The lower end of a ball screw hangs free inside a hollow rod and turns at up to 3,000 rpm while the rod slides along it at 250 mm/s. The thread is 25 mm across and the rod's bore 27 mm. We want a small piece on the screw's tip that keeps the thread from touching the rod.

The tip is a plain 15 mm journal below the thread's shoulder, and a circlip groove starts about 10 mm below that shoulder. The rod is closed at its lower end, so air has to move past the piece as the rod travels. There is some ball screw grease about, but no other lubrication. Loads are light: only the screw's own whip. One per press, 400 a year.

Light rubbing at speed with little grease suits acetal, which will not score the rod's bore. The piece is round and small, so it is turned from rod.

At 26.6 mm outside it has 0.2 mm to the bore on each side, while the thread has 1 mm. The support therefore touches first. A 1 mm lead-in on both outer edges helps it enter the rod.

The bore is 14.96 mm, a light press on the 15 mm journal, so the ring turns with the screw and rubs only on its outside. Its 10 mm length fills the space between shoulder and circlip.

Two flats, 25 mm across, let air by. They add about 10 mm² to the 17 mm² of the ring gap and take nothing from the support's diameter in the other direction.

The part in FreeCAD (millimetres):

```python
"""Tip support."""

import FreeCAD as App
import Part
from FreeCAD import Vector

EDGE = 0.5  # lead-in on turned corners
TIP_D = 15
SUPPORT_D, SUPPORT_L, SUPPORT_FLATS = 26.6, 10, 25
SUPPORT_EDGE = 1
SUPPORT_BORE = TIP_D - 0.04

outer, bore = SUPPORT_D / 2, SUPPORT_BORE / 2

# Half section (radius, z), with a lead-in on each corner
corners = [
    (bore + EDGE, 0),
    (outer - SUPPORT_EDGE, 0),
    (outer, -SUPPORT_EDGE),
    (outer, -SUPPORT_L + SUPPORT_EDGE),
    (outer - SUPPORT_EDGE, -SUPPORT_L),
    (bore + EDGE, -SUPPORT_L),
    (bore, -SUPPORT_L + EDGE),
    (bore, -EDGE),
]
profile = Part.makePolygon([Vector(0, r, z) for r, z in corners + corners[:1]])
support = Part.Face(profile).revolve(Vector(0, 0, 0), Vector(0, 0, 1), 360)

flats = Part.makeBox(2 * SUPPORT_D, SUPPORT_FLATS, SUPPORT_L,
                     Vector(-SUPPORT_D, -SUPPORT_FLATS / 2, -SUPPORT_L))
support = support.common(flats).removeSplitter()  # air passes the flats

result = support
Part.show(result)
```
